In a glue head, a core at 150 °C stands inside this casing, which must stay below 75 °C outside and carry the core. The operator watches the needle beneath it. Datum: core's lower face, on its axis; z up, in mm.

- Core radius: 9 to z 6, widening to 14.75 at z 12; 22.5 from z 25 to 56; 14.75 above.
- The core stands on an insulating ring, 48.8 outside, z 21 to 25. Three M3 screws at radius 19.5, 120° apart, the first toward the mount, need 5 of thread from z 21 down.
- Mount: a pad 22 wide, 32 from the axis, z 20.5 to 45.5. M4 screws at z 26 and 40, 7 either side of centre; 3 mm dowels on centre at z 24 and 42, pressed 5 in.
- A sleeve, 68 outside, 58.0 bore, 18.5 deep, sits on top from z 46.
- The needle may be pushed up with 140 N.
- 200 a year.

Air is the insulation here, so the casing follows the core at a distance: 2 mm round the wide parts and 1 mm at the nose. Inside, it touches only the insulating ring, on a step at z 21, and the three screws. The M3 threads start in that step.

I turn it from aluminium 6061, which spreads the heat that does cross and so avoids hot spots. The surface temperature is to be measured on the first head.

The outside is 68 mm across, to match the sleeve. Below z 20 it tapers to 38 mm, which opens the view of the needle. On top, a spigot 57.9 mm across and 18 mm high centres the sleeve.

A flat, milled 2 mm deep, meets the mount. The wall behind it is 7.5 mm at its thinnest, enough for the dowels, and the M4 threads go right through it.

The model, in build123d:

```python
"""Barrel jacket. Air and a laminate seat part it from the heated barrel (0.23 W/K): it stays near 65 C with the glue at 150 C, and sheds 20 W."""

import math
from dataclasses import dataclass, replace
from build123d import *

UP = (0, 0, 1)
DOWN = (0, 0, -1)
REAR = (1, 0, 0)
FRONT = (-1, 0, 0)
BELOW = (Align.CENTER, Align.CENTER, Align.MAX)
BOTH = (-1, 1)


def frame(origin, z_dir=UP, x_dir=None):
    """A place whose z axis points along z_dir."""
    return Plane(origin, x_dir or (REAR if z_dir[2] else UP), z_dir).location


def facing(way, points):
    return [frame(point, way) for point in points]


def grid(along, across, z=0):
    return [(a * along / 2, b * across / 2, z) for a in BOTH for b in BOTH]


@dataclass(frozen=True)
class Screws:
    """A pattern of like screws. Each place lies under a head; the thread that takes it begins at grip below."""
    standard: str
    m: int
    length: float
    grip: float
    places: list

    def at(self, *frames):
        return replace(self, places=[f * place for f in frames for place in self.places])

    def within(self, piece):
        return self.at(piece.inverse())


CAP = "ISO4762"
PITCH = {3: 0.5, 4: 0.7, 5: 0.8, 8: 1.25, 10: 1.5, 14: 1}
TAP_DRILL = {3: 2.5, 4: 3.3, 5: 4.2, 8: 6.8, 10: 8.5, 14: 13}
LEAD_IN, PRESS = 0.4, 0.02
ARM_Y = 22  # the head's y in the machine; it cancels out here
BED_T = 10
RAM_FRONT = -67
RAM_PLATE_T = 8
Z_BACK = RAM_FRONT - RAM_PLATE_T
SLIDE_T = 12
HEAD_X = -177
MOUNT_BOTTOM = 163
MOUNT_TOP = 235
TOOL_PLATE_T = 8
HEAT_BREAK_T = 8
BARREL_DOWEL_D = 3
BARREL_DOWEL_PITCH = 18
BARREL_SINK = 4.2
BARREL_R, BARREL_FLAT, BARREL_TIP_R = 34, 32, 19
BARREL_Z, CONE_H, BODY_H = 154, 20, 46
SPIGOT_R = 28.95
SPIGOT_H = 64
CORE_R = 14.75
CORE_NOSE_R = 9
CORE_CONE = (6, 12)
HOT_R, HOT_Z, HOT_TOP, AIR_GAP, SEAT_T = 22.5, 25, 56, 2, 4  # the core's thick part, which holds the heaters; the air round it; the insulating ring's height
CORE_SCREW_CIRCLE = 19.5
SLEEVE_Z = BARREL_Z + BODY_H
SLEEVE_H = 60
COLLAR_T = 6
SYRINGE_Z = SLEEVE_Z + SLEEVE_H + COLLAR_T
PIVOT_Z = 251
GUIDE_H = 16
SLIDE_FACE = Z_BACK - BED_T - GUIDE_H - SLIDE_T
TOOL_PLATE_AT = frame((SLIDE_FACE, ARM_Y, (MOUNT_BOTTOM + MOUNT_TOP) / 2), FRONT)
HEAT_BREAK_AT = TOOL_PLATE_AT * Pos(0, 0, TOOL_PLATE_T)
BRACKET_AT = HEAT_BREAK_AT * Pos(0, 0, HEAT_BREAK_T)
BRACKET_H = BRACKET_AT.position.X - HEAD_X - BARREL_FLAT
PAD_U = BARREL_Z + (CONE_H + BODY_H) / 2 - TOOL_PLATE_AT.position.Z
BARREL_AT, SLEEVE_AT, SYRINGE_AT, YOKE_AT = (Pos(HEAD_X, ARM_Y, z) for z in (BARREL_Z, SLEEVE_Z, SYRINGE_Z, PIVOT_Z))
BARREL_DOWELS = facing(DOWN, [(PAD_U + side * BARREL_DOWEL_PITCH / 2, 0, BRACKET_H) for side in BOTH])
BARREL_SCREWS = Screws(CAP, 4, 20, BRACKET_H - BARREL_SINK, facing(DOWN, grid(14, 14, BARREL_SINK))).at(Pos(PAD_U, 0))
CORE_SCREWS = Screws(CAP, 3, 40, HOT_TOP - HOT_Z + SEAT_T, [Rot(0, 0, angle) * Pos(CORE_SCREW_CIRCLE, 0, HOT_TOP) for angle in (0, 120, 240)])


def block(x, y, z, mode=Mode.ADD):
    """A box; each side is a span (from, to) or a width about 0."""
    spans = [side if isinstance(side, tuple) else (-side / 2, side / 2) for side in (x, y, z)]
    with Locations(tuple((a + b) / 2 for a, b in spans)):
        Box(*(abs(b - a) for a, b in spans), mode=mode)


def drill(places, d, depth, start=0):
    with Locations(*[place * Pos(0, 0, -start) for place in places]):
        Cylinder(d / 2, depth, align=BELOW, mode=Mode.SUBTRACT)


def seat(places, d, depth):
    """A fitted hole with a lead-in."""
    drill(places, d, depth)
    with Locations(*places):
        Cone(d / 2, d / 2 + LEAD_IN, LEAD_IN, align=BELOW, mode=Mode.SUBTRACT)


def thread(places, m, engaged, start=0):
    """A blind thread, with room for the tap's lead and the chips."""
    depth = math.ceil(2 * (engaged + 1.6 * PITCH[m])) / 2
    drill(places, m, depth, start)
    drill(places, TAP_DRILL[m], depth + 2 * PITCH[m], start)


def tapped(screws, through=0):
    if through:
        drill(screws.places, screws.m, through, screws.grip)
    else:
        thread(screws.places, screws.m, screws.length - screws.grip, screws.grip)


def turned(profile, mode=Mode.ADD):
    """Points (radius, z) revolved about z."""
    with BuildSketch(Plane.XZ) as section:
        Polygon(*profile, align=None)
    revolve(section.sketch.faces(), Axis.Z, mode=mode)


BARREL_FOOT = [(BARREL_TIP_R, 0), (BARREL_R, CONE_H)]
BARREL_CROWN = [(BARREL_R, BODY_H - 0.5), (BARREL_R - 0.5, BODY_H), (SPIGOT_R, BODY_H), (SPIGOT_R, SPIGOT_H - 0.8), (SPIGOT_R - 0.8, SPIGOT_H)]
JACKET_ROOM = [(HOT_R + AIR_GAP + LEAD_IN, SPIGOT_H), (HOT_R + AIR_GAP, SPIGOT_H - LEAD_IN), (HOT_R + AIR_GAP, HOT_Z - SEAT_T), (CORE_R + AIR_GAP, HOT_Z - SEAT_T),
               (CORE_R + AIR_GAP, CORE_CONE[1] - 1), (CORE_NOSE_R + 1, CORE_CONE[0] - 1)]

with BuildPart() as jacket:
    turned([*BARREL_FOOT, *BARREL_CROWN, *JACKET_ROOM, (CORE_NOSE_R + 1, 0)])
    block((BARREL_FLAT, BARREL_R), 2 * BARREL_R, (0, BODY_H), Mode.SUBTRACT)
    tapped(BARREL_SCREWS.at(BRACKET_AT).within(BARREL_AT), BARREL_FLAT - HOT_R)
    seat([BARREL_AT.inverse() * BRACKET_AT * dowel for dowel in BARREL_DOWELS], BARREL_DOWEL_D - PRESS, BARREL_FLAT - HOT_R)
    tapped(CORE_SCREWS)

result = jacket.part
```
